A crawler's lower track run is pressed down by twin wheels, each turning on a fixed axle between two upright steel walls. We need that axle.

The walls are 3 mm thick with inner faces 64 mm apart, and each has one 6.6 mm hole on the wheel's axis. The wheel comes with two flanged plain bushes of 15 mm bore. Over both flanges it measures 63.4 mm, and it must stay free to turn. The bushes' middles lie 8.8 mm inside the walls.

When the chassis rests on a single stone, one wheel can carry half the loaded weight, about 1,000 N. The wheel turns at up to 107 r/min in silt and sea water, lubricated by the water. Wheels are changed on the quay from outside the walls, with hand tools. The year's need is 720.

A plain bar as long as the gap serves as both axle and spacer. It is 64 mm long, so screws at both ends clamp the walls onto it while the wheel keeps 0.3 mm at each flange.

The diameter is 14.9 mm, which gives the bushes 0.1 mm of play for water. Strength does not decide it: 500 N at 8.8 mm makes 4.4 N m, or 4,400 / 325 = 14 MPa.

Each end has an M6 thread 15 mm deep, matching the 6.6 mm holes, so two bolts release a wheel. Chamfers of 0.5 mm help the bar into the bushes.

I turn it from bright 304 bar, half from each end, and passivate it. With no shoulder or flat, it fits either way round, which helps at 720 a year.

CAD program (FreeCAD, mm):

```python
"""Road axle."""

import math

import FreeCAD as App
import Part
from FreeCAD import Vector

WHEEL_BUSH = (15, 17)
BUSH_PLAY = 0.1
AXLE_TAP = 15
CHANNEL_T = 3
LOW_W = 70
PITCH = {3: 0.5, 4: 0.7, 5: 0.8, 6: 1, 8: 1.25, 10: 1.5}  # coarse threads, ISO 261
RUN_ON = 1.6  # pitches of drilled hole under a blind thread
X = Vector(1, 0, 0)


def tapped(d, depth):
    """A blind tapped hole that goes down from z = 0: the thread at its major diameter, and the drill's run-on."""
    core, full = (d - PITCH[d]) / 2, depth + RUN_ON * PITCH[d]
    tip = core * math.tan(math.radians(20))
    thread = Part.makeCylinder(d / 2, depth, Vector(0, 0, -depth))
    drill = Part.makeCylinder(core, full - depth, Vector(0, 0, -full))
    point = Part.makeCone(0, core, tip, Vector(0, 0, -full - tip))
    return thread.multiFuse([drill, point]).removeSplitter()


WHEEL_JOURNAL_D = WHEEL_BUSH[0] - BUSH_PLAY
AXLE_END = LOW_W / 2 - CHANNEL_T

axle = Part.makeCylinder(WHEEL_JOURNAL_D / 2, 2 * AXLE_END, Vector(0, 0, -AXLE_END))
axle = axle.makeChamfer(0.5, [e for e in axle.Edges if isinstance(e.Curve, Part.Circle)])

hole = tapped(6, AXLE_TAP).translated(Vector(0, 0, AXLE_END))
axle = axle.cut([hole, hole.rotated(Vector(0, 0, 0), X, 180)])

result = axle
Part.show(result)
```
